The control box at the back of a roller deck holds a motor card and terminals. Its body is a folded channel, open at the front and at both sides; the lid has to close all three.

- Body: 250 mm wide, 200 mm high, 118 mm deep.
- Lips 20 mm wide run along the top and bottom of its front. They hold M4 nuts at ±90 mm sideways and ±88 mm up and down from the front's middle.
- A lit reset button with a 16 mm threaded body goes in the front, 74 mm to the right of the middle and 55 mm above it.
- Fitters take the lid off with a hex key, with the button's wires still attached.
- Hands touch every edge.
- Light weight matters; dry indoor air.
- 300 a year.

Three open sides in a row suit one folded U: a front panel with a flange down each side. It is laser cut from 2 mm 5052-H32, which is light and bends without cracking, then tumbled so that no edge is sharp, and powder coated.

The flanges stand 254 mm apart inside, 2 mm clear of the body on each side. That lets the bends' 2 mm inside radius pass the body's corners, and the lid slides on without scraping. They run the full 118 mm back, so the sides are covered to the rear wall. The height is 200 mm, flush with the body's top and bottom.

Four 4.5 mm holes meet the M4 nuts in the lips with half a millimetre to spare. A 16.3 mm hole takes the reset button.

The model, in build123d:

```python
"""Box lid. X points right, Y up and Z out of the front; z = 0 is the body's rear face, and its front is at z = 118."""

from build123d import *

PANEL_HOLE = 16.3
BOX = (118, 250, 200)
BOX_T = 2
LID_SCREWS = (180, 176)
RESET_AT = (74, 55)  # on the control box's lid
Z = Vector(0, 0, 1)
CUT = Mode.SUBTRACT


def grid(pitch, about=(0, 0)):
    return [(about[0] + a * pitch[0] / 2, about[1] + b * pitch[1] / 2) for a in (1, -1) for b in (1, -1)]


def rods(d, start, end, points=((0, 0),), plane=Plane.XY, mode=Mode.ADD):
    """Cylinders square to a plane, from start to end along its normal."""
    with Locations(*[plane.location * Pos(*p, (start + end) / 2) for p in points]):
        Cylinder(d / 2, abs(end - start), mode=mode)


def holes(d, start, end, points=((0, 0),), plane=Plane.XY):
    rods(d, start, end, points, plane, CUT)


def folded(line, t, start, end, plane):
    """Sheet of thickness t to the left of a line of corners, bent to an inside radius of t."""
    points = [Vector(*p) for p in line]
    ways = [(b - a).normalized() for a, b in zip(points, points[1:])]
    pairs = list(zip([ways[0], *ways], [*ways, ways[-1]]))
    other = [p + Z.cross(a + b) * t / (1 + a.dot(b)) for p, (a, b) in zip(points, pairs)]
    with BuildSketch(plane.offset(start)) as section:
        Polygon(*points, *reversed(other), align=None)
        for near, far, (a, b) in list(zip(points, other, pairs))[1:-1]:
            for corner, outside in ((near, a.cross(b).Z > 0), (far, a.cross(b).Z < 0)):
                fillet(section.vertices().sort_by_distance(corner)[0], 2 * t if outside else t)
    extrude(section.sketch, end - start, dir=plane.z_dir)


SIDE = Plane.XZ  # its normal is -Y

deep, wide, high = BOX
x = wide / 2 + BOX_T
with BuildPart() as p:
    folded([(-x, 0), (-x, deep), (x, deep), (x, 0)], BOX_T, -high / 2, high / 2, SIDE)
    holes(4.5, deep, deep + BOX_T, grid(LID_SCREWS))
    holes(PANEL_HOLE, deep, deep + BOX_T, [RESET_AT])

result = p.part
```
